Joins the top of a formed ABS shell to the level plate beneath it.

Datum: the screw's axis on the plate's top face; "out" is away from the robot's middle.
- The plate has an M4 thread on the datum axis and reaches 35 mm out from it.
- The shell's underside begins 10 mm out and falls outward at 3 degrees. Its height over the plate is 2.8 mm there and 1.5 mm at 35 mm out.
- The screw is driven from above; its head is 7.6 mm across.
- The shell's position scatters by 1 mm in or out and is set when the screw is tightened.
- The part is bonded to the shell beforehand. It holds against a 45 N push on the shell.
- Need: 1,200 a year, used indoors.

The gap between plate and shell is a shallow wedge, and the part simply fills it. It lies on the plate over its whole length, so it isn't bent, and ABS is strong enough and bonds well to an ABS shell.

It is 24 mm wide and 42 long, from 7 mm inside the screw to 35 mm outside. Under the screw's head it is 3 mm thick. Outward, its top falls at 3 degrees to about 1.4 mm, leaving 0.15 mm for adhesive. The bond is about 24 × 25 mm, so 45 N gives 0.08 MPa.

The hole is a slot, 4.5 mm wide with 2 mm of play in and out. Moulding gives the wedge and the slot at once. The gate is at the thick end, from where the thin end fills.

CAD program (build123d, mm):

```python
"""Shoulder tab. A wedge bonded under the shoulder and screwed to the crown plate; -y points outward."""

import math
from build123d import *

WALL = 3  # formed and moulded covers
GLUE = 0.15  # bond line
DRAFT = 2
SHOULDER_R = 232
SHOULDER_Z = 940
CROWN_SLOPE = 3
FLOAT = 2  # length added to the screw slots of tabs and blocks, by which the seams are set
CASTOR_H = 80  # total height, floor to plate top
CROWN_HEX_L = 40  # length
CHASSIS_T = 4
CHASSIS_TOP = CASTOR_H + CHASSIS_T
BASE_POST = 155
TOWER_POST = 245
DECK_T = 3
BASE_DECK = CHASSIS_TOP + BASE_POST  # undersides of the decks
FILTER_DECK = BASE_DECK + DECK_T + BASE_POST
FAN_DECK = FILTER_DECK + DECK_T + TOWER_POST
TOP_DECK = FAN_DECK + DECK_T + TOWER_POST
CROWN_Z = TOP_DECK + DECK_T + CROWN_HEX_L
CROWN_TOP = CROWN_Z + DECK_T
TAB_R = 130  # screws of the shoulder tabs
CLEAR = {3: 3.4, 4: 4.5, 5: 5.5, 6: 6.6}  # ISO 273 medium


def sin(a):
    return math.sin(math.radians(a))


def cos(a):
    return math.cos(math.radians(a))


def tan(a):
    return math.tan(math.radians(a))


def screw_slot():
    with BuildSketch() as slot:
        SlotCenterToCenter(FLOAT, CLEAR[4], rotation=90)
    return slot.sketch


ceiling = SHOULDER_Z - WALL + (SHOULDER_R - TAB_R) * tan(CROWN_SLOPE) - GLUE - CROWN_TOP
with BuildPart() as tab:
    with BuildSketch():
        with Locations((0, -14)):
            RectangleRounded(24, 42, 4)
    extrude(amount=WALL, taper=DRAFT)
    split(bisect_by=Plane((0, 0, ceiling), z_dir=(0, -sin(CROWN_SLOPE), cos(CROWN_SLOPE))), keep=Keep.BOTTOM)
    extrude(screw_slot(), amount=WALL, mode=Mode.SUBTRACT)

result = tab.part
```
